- Dirt bin of a robot vacuum; lifted out by hand, emptied and rinsed. At least 0.25 l of dirt.
- Datum: robot's centre on the floor, front at -y.
- Well: 116.4 mm wide, y = -62.7 to 34.2 at z = 48, narrowing 0.6 degrees downward; from there up to its mouth (z = 52) a funnel opens by 1 mm a side; seats at z = 15. Two ribs on its front wall, at x = ±25, end 0.1 mm from the seated bin and keep it against the fan's ring.
- Inlet in the well's floor: round-ended slot, 74.6 × 10.6 mm, at y = -31.5, z = 10 to 13.
- Fan: foam ring, 31 mm outside, 23 mm inside, centred at z = 40.4, free face at y = 32.3.
- Filter: a frame at z = 58 to 59.5, above the dirt, with a tray of pleats that hangs to z = 51. Its seal, a foam ring under the frame, 111.9 mm wide, y = -60.4 to 23.6, z = 55 to 58, is squeezed by 0.8 mm against each wall of the dirt chamber. Clean air must come down from the filter to the fan.
- Flap: 0.075 mm film with three 3 mm holes at x = 0 and ±31, y = -52, to close the inlet.
- Lid: foam seal with its face at z = 61.5; a 10 mm hook each side at mid-length, catching at z = 55.
- 50,000 a year.

Dirt must not fall back when the fan stops, and the fan must see only filtered air. Those two points shape the inside.

A spout, 74 × 10 mm, goes down through the floor slot. Above the bin's floor it continues as a chimney to z = 36, where the film flap lies on it. Three studs pass through the film and are staked over with heat. A partition at y = 23.5 parts the dirt from a narrow shaft behind, which leads clean air from the filter down to a 22 mm port.

The bin is moulded in ABS with 2.3 mm walls, parted at its rim; only the port needs a slide. The bottom 5 mm slope inward by 28 degrees, so the bin finds its well and pushes past the foam ring, squeezing it by about 1 mm.

At the top a sloping seat takes the filter frame. A thin bead along the rim presses 0.7 mm into the lid's seal, so light hooks suffice.

CAD program (build123d, mm):

```python
"""Bin."""

import math
from build123d import *

ADD = Mode.ADD
CUT = Mode.SUBTRACT
DRAFT = 0.6
COVE, THIN_COVE = 1.2, 0.8  # radii of inside corners: of main walls; of thin walls, ribs and bosses
INLET_Y, INLET_L, INLET_W, INLET_Z = -31.5, 74, 10, 8.8
BIN_X = 57
BIN_Y = (-61.5, 33)
BIN_R = 8
BIN_Z = 15
BIN_TOP = 61.1
BIN_WALL = 2.3
BIN_COLLAR, BIN_COLLAR_Z, BIN_MOUTH, LEDGE_Z, PARTITION_Y, CHIMNEY_Z, PORT_D = 1.9, 56.5, -0.9, 58, 23.5, 36, 22
BIN_FOOT_H = 5
BIN_FOOT_SLOPE = 28
FLAP_T, FLAP_STUDS, STUD_D, STUD_HEAD_D, STUD_HEAD_T = 0.075, [(-31, -52), (0, -52), (31, -52)], 2.8, 4.4, 0.8
BIN_LID_Z = 63.5
BIN_SEAL_T = 2
BIN_SEAL_SQUEEZE = 0.7
BIN_BEAD = (0.8, -0.15)
LATCH_W = 10
CATCH_Z = 55
BIN_MID = sum(BIN_Y) / 2
FRAME_T = 1.5
FAN_Z = 40.4
LEAN = math.tan(math.radians(DRAFT))
BIN_SPREAD = (BIN_COLLAR_Z - BIN_Z) * LEAN
BIN_ROOM, PARTITION_FACE = BIN_SPREAD - BIN_WALL, PARTITION_Y - 0.7  # the dirt chamber's walls, at the filter's seal
FRAME_SLOPE = math.degrees(math.atan2(BIN_MOUTH - BIN_ROOM, FRAME_T))


def oblong(x0, x1, y0, y1, radius=0):
    with BuildSketch(mode=Mode.PRIVATE) as sketch:
        with Locations(((x0 + x1) / 2, (y0 + y1) / 2)):
            RectangleRounded(x1 - x0, y1 - y0, radius) if radius else Rectangle(x1 - x0, y1 - y0)
    return sketch.sketch


def polygon(points):
    with BuildSketch(mode=Mode.PRIVATE) as sketch:
        area = sum(a[0] * b[1] - a[1] * b[0] for a, b in zip(points, [*points[1:], points[0]]))
        Polygon(*(points if area > 0 else points[::-1]), align=None)
    return sketch.sketch


def discs(points, diameter):
    with BuildSketch(mode=Mode.PRIVATE) as sketch:
        with Locations(*points):
            Circle(diameter / 2)
    return sketch.sketch


def slot(length, width, at=(0, 0), angle=0):
    with BuildSketch(mode=Mode.PRIVATE) as sketch:
        with Locations(at):
            SlotOverall(length, width, rotation=angle)
    return sketch.sketch


def grown(outline, margin):
    return Sketch([Face(face.outer_wire().offset_2d(margin, kind=Kind.INTERSECTION)) for face in outline.faces()]) if margin else outline


def paired(outline):
    """An outline of the right side, with its mirror image."""
    return Sketch([*outline.faces(), *outline.mirror(Plane.YZ).faces()])


def prisms(outline, z0, z1, angle=DRAFT):
    """The outline at z0, extruded to z1 and narrowing toward it by the draft."""
    solids = []
    for face in outline.faces():
        solid = Solid.extrude(face.moved(Location((0, 0, z0))), (0, 0, z1 - z0))
        if angle:
            solid = solid.draft([f for f in solid.faces() if abs(f.normal_at().Z) < 0.5], Plane((0, 0, z0), z_dir=(0, 0, z1 - z0)), angle)
        solids.append(solid)
    return solids


def drafted(outline, z0, z1, mode=ADD, angle=DRAFT):
    add(prisms(outline, z0, z1, angle), mode=mode)


def straight(outline, z0, z1, mode=ADD):
    for_each = [face.moved(Location((0, 0, z0))) for face in outline.faces()]
    extrude(for_each, z1 - z0, dir=(0, 0, 1), mode=mode)


def across(outline, x0, x1, mode=ADD):
    """An outline in (y, z), extruded along x."""
    extrude([Plane.YZ.offset(x0) * face for face in outline.faces()], x1 - x0, dir=(1, 0, 0), mode=mode)


def holes(points, diameter, z0, z1):
    straight(discs(points, diameter), z0, z1, CUT)


def band(outer, inner, z0, z1, angle=DRAFT):
    """A drafted wall between two outlines, thinning toward z1."""
    with BuildPart(mode=Mode.PRIVATE) as wall:
        drafted(outer, z0, z1, angle=angle)
        drafted(grown(inner, abs(z1 - z0) * math.tan(math.radians(angle))), z1, z0, CUT, angle)
    return wall.part


def inside_corners(part):
    """The edges in which two faces meet in a sharp, hollow corner, each with its faces."""
    sides = {}
    for face in part.faces():
        for edge in face.edges():
            sides.setdefault(edge, []).append(face)
    turn = lambda edge, first, second: first.normal_at(edge @ 0.5).cross(second.normal_at(edge @ 0.5)).dot(edge % 0.5)
    return {edge: faces for edge, faces in sides.items() if len(faces) == 2 and turn(edge, *faces) < -0.5}


def roots(part, *levels):
    """The inside corners in which walls stand on flats at these heights."""
    return ShapeList(edge for edge in inside_corners(part) if any(all(abs((edge @ u).Z - z) < 0.01 for u in (0, 0.5, 1)) for z in levels))


def bin_outline(margin=0):
    return oblong(-BIN_X - margin, BIN_X + margin, BIN_Y[0] - margin, BIN_Y[1] + margin, BIN_R + margin)


def inlet_outline(margin=0):
    return slot(INLET_L + 2 * margin, INLET_W + 2 * margin, (0, INLET_Y))


def bin_blank():
    """The bin as moulded, before its studs are staked over the flap."""
    foot, knee, seat = BIN_Z + BIN_FOOT_H, BIN_Z + BIN_FOOT_H + 0.6, LEDGE_Z + FRAME_T
    with BuildPart(mode=Mode.PRIVATE) as partition:
        drafted(oblong(-BIN_X - 1, BIN_X + 1, PARTITION_Y - 1.1, PARTITION_Y + 1.1), BIN_Z + 1, LEDGE_Z, angle=0.55)
        across(polygon([(PARTITION_FACE - 0.3, LEDGE_Z - 1), (PARTITION_FACE + 0.5, LEDGE_Z), (PARTITION_FACE - 0.3, LEDGE_Z)]), -BIN_X - 1, BIN_X + 1, CUT)
    with BuildPart(mode=Mode.PRIVATE) as room:
        drafted(bin_outline(BIN_ROOM), LEDGE_Z, knee)
        drafted(bin_outline(BIN_ROOM - (LEDGE_Z - knee) * LEAN), knee, BIN_Z + BIN_WALL, angle=BIN_FOOT_SLOPE)
        fillet(room.edges().group_by(Axis.Z)[0], COVE)
        add(partition.part, mode=CUT)
        fillet(room.edges().filter_by(lambda edge: all(abs((edge @ u).Y - PARTITION_Y) < 1.2 for u in (0, 1)) and edge.center().Z < LEDGE_Z - 1.1), COVE)
        drafted(bin_outline(BIN_MOUTH), seat, LEDGE_Z, angle=FRAME_SLOPE)  # it leads the filter's seal in, and seats its frame
        drafted(bin_outline(BIN_MOUTH + (BIN_TOP - seat) * LEAN), BIN_TOP, seat)
    with BuildPart() as body:
        drafted(bin_outline(BIN_SPREAD), BIN_COLLAR_Z, foot)
        drafted(bin_outline(BIN_FOOT_H * LEAN), foot, BIN_Z, angle=BIN_FOOT_SLOPE)
        drafted(bin_outline(BIN_COLLAR), BIN_TOP, BIN_COLLAR_Z)
        pad = BIN_X + BIN_COLLAR - (BIN_TOP - BIN_COLLAR_Z) * LEAN
        drafted(paired(oblong(BIN_X - 1, pad, BIN_MID - LATCH_W / 2 - 1, BIN_MID + LATCH_W / 2 + 1)), BIN_COLLAR_Z, CATCH_Z)
        add(room.part, mode=CUT)
        add(band(*map(bin_outline, BIN_BEAD), BIN_TOP, BIN_LID_Z - BIN_SEAL_T + BIN_SEAL_SQUEEZE, 4))  # only this bead presses into the lid's seal
        drafted(inlet_outline(), BIN_Z + 0.5, INLET_Z)
        drafted(inlet_outline(), BIN_Z + 0.5, CHIMNEY_Z)
        drafted(discs(FLAP_STUDS, STUD_HEAD_D), BIN_Z + 1, CHIMNEY_Z)
        fillet(roots(body.part, BIN_Z, BIN_Z + BIN_WALL), THIN_COVE)
        drafted(inlet_outline(-1.2), INLET_Z, CHIMNEY_Z, CUT)
        straight(discs(FLAP_STUDS, STUD_D), CHIMNEY_Z, CHIMNEY_Z + FLAP_T + STUD_HEAD_T * (STUD_HEAD_D / STUD_D) ** 2)
        with Locations(Location((0, BIN_Y[1], FAN_Z), (90, 0, 0))):
            Cylinder(PORT_D / 2, 6, mode=CUT)
    return body.part


seat = CHIMNEY_Z + FLAP_T
with BuildPart() as body:
    add(bin_blank())
    holes(FLAP_STUDS, STUD_HEAD_D, seat, seat + 4)
    straight(discs(FLAP_STUDS, STUD_HEAD_D), seat, seat + STUD_HEAD_T)

result = body.part
```
